A hinged blade squeezes a flat mop against two rollers as the mop is pushed down, and swings up to let go as it is pulled out. This part is the blade's rigid body; a soft lip is moulded onto it afterwards. Sizes in mm from the middle of the hinge axis; x along it, y toward the mop.

- Hinge: forks 4.8 wide, from x ±64.8 to ±67.
- Side room: 137.8 wide from y 7 to 25.5.
- Finished edge, with the lip: 25 from the axis.
- Stops below, at 6° above level: ribs at x ±8.75 and ±43.75, and a wall at y 15.3 to 17.5. The ribs rise again behind the axis, where the forks' 4.8 slot runs through them, and back the blade's rear edge at y -2.4.
- Stops above, at 40°: ribs at the same x.
- A return spring at each end: coil 5.2 inside, 8.3 long, 7.6 outside, inboard of the fork. Its 15 mm leg presses down on the blade at 22° to it.
- Loads: 160 N squeeze on the edge, 60 N upward snag.
- 200,000 a year, always wet.

The squeeze is spread along the edge and the stop ribs back the blade from below and behind, so PP is stiff enough at 3.2 mm. It is injection-moulded and parted through the axis of its pins.

The 4.4 mm pins are part of the moulding and run through as its round rear edge. The ribs behind that edge take the squeeze: on the pins alone, 80 N at 9 mm would bend each to 86 MPa, and PP yields at about 30 MPa. At each end a bay exposes 9 mm of pin inboard of the fork for the coil, and a 22° ramp in the bay seats the spring's leg.

Seven ribs at 17.5 mm pitch stand 1.6 mm high on both faces. Ribs on one face only would let the long blade curl as it shrinks. They miss the stop ribs, and those below end at y 14.3, 1 mm short of the wall, so the blade lies flat on its stops.

For the lip, the front is cut to half thickness from y 17.5 to 24 and bevelled underneath. Eight holes through this shelf, 2 mm above and 3.2 mm below, key the soft material.

The part in FreeCAD (millimetres):

```python
"""Scraper."""

import math
import FreeCAD as App
import Part
from FreeCAD import Vector

LID_WALL = 2.2
SLOT_W = 129.6
DRY_SLOT = (17.5, 39.2, 43, 72.5)  # y of the front, the back, the step and the end of the pole notch
BLADE_Y = 0
BLADE_L, BLADE_W, BLADE_T, PIN_D = 137, 25, 3.2, 4.4
REBATE = (BLADE_W - 7.5, BLADE_W - 1)  # the shelf under the soft lip
SHELF_BEVEL, KEY_Y, KEY_D = (2, 0.9), REBATE[0] + 2.2, (2, 3.2)  # countersunk holes in the shelf key the lip
BLADE_RIBS, RIB_PITCH, RIB_W, RIB_H, RIB_END = 7, 17.5, 2, 1.6, BLADE_W - 4
UNDER_RIB_END = DRY_SLOT[0] - LID_WALL - BLADE_Y - 1  # under the blade the ribs end short of the chute's front wall
WIRE_D = 1.2
COIL_R = 3.2
COIL_BAY = 9
LEG_ANGLE = 22
LEG_SEAT = COIL_R + WIRE_D / 2
BAY_X = SLOT_W / 2 - COIL_BAY


def slope(angle):
    return math.tan(math.radians(angle))


def prism(points, x0, x1):
    """A profile of (y, z) points, extruded from x0 to x1."""
    corners = [Vector(x0, y, z) for y, z in points]
    face = Part.Face(Part.makePolygon(corners + corners[:1]))
    return face.extrude(Vector(x1 - x0, 0, 0))


def keys():
    """The holes in the scraper's shelf, which the lip fills like rivets."""
    return [
        Part.makeCone(
            KEY_D[1] / 2, KEY_D[0] / 2, BLADE_T / 2,
            Vector((i - BLADE_RIBS / 2) * RIB_PITCH, KEY_Y, -BLADE_T / 2),
        )
        for i in range(BLADE_RIBS + 1)
    ]


def make_scraper():
    """The pivot is the x axis, and the edge points along y."""
    half = BLADE_T / 2
    blade = prism([
        (0, -half),
        (REBATE[1] - SHELF_BEVEL[0], -half),
        (REBATE[1], SHELF_BEVEL[1] - half),
        (REBATE[1], 0),
        (REBATE[0], 0),
        (REBATE[0], half),
        (0, half),
    ], -BLADE_L / 2, BLADE_L / 2)
    blade = blade.cut(keys())

    # A bay for a spring at each end, with a ramp for its leg
    ramp = LEG_SEAT / math.sin(math.radians(LEG_ANGLE))
    bay = prism(
        [(0, -half), (ramp, -half), (ramp, 0), (ramp + half / slope(LEG_ANGLE), half), (0, half)],
        BAY_X, BLADE_L / 2,
    )
    pin_end = SLOT_W / 2 + LID_WALL + 1
    pin = Part.makeCylinder(PIN_D / 2, 2 * pin_end, Vector(-pin_end, 0, 0), Vector(1, 0, 0))

    # Each rib stands as high below the blade, so that both faces shrink alike and it stays straight
    rib = prism([
        (0, half),
        (0, -half),
        (5, -half - RIB_H),
        (UNDER_RIB_END - 0.5, -half - RIB_H),
        (UNDER_RIB_END, -half),
        (UNDER_RIB_END, 0),
        (RIB_END, 0),
        (RIB_END, half + 0.3),
        (RIB_END - 1.5, half + 1.2),
        (5, half + RIB_H),
    ], -RIB_W / 2, RIB_W / 2)
    ribs = [
        rib.translated(Vector((i - (BLADE_RIBS - 1) / 2) * RIB_PITCH, 0, 0))
        for i in range(BLADE_RIBS)
    ]
    blade = blade.cut([bay, bay.mirror(Vector(0, 0, 0), Vector(1, 0, 0))])
    return blade.fuse(pin).multiFuse(ribs).removeSplitter()


result = make_scraper()
Part.show(result)
```
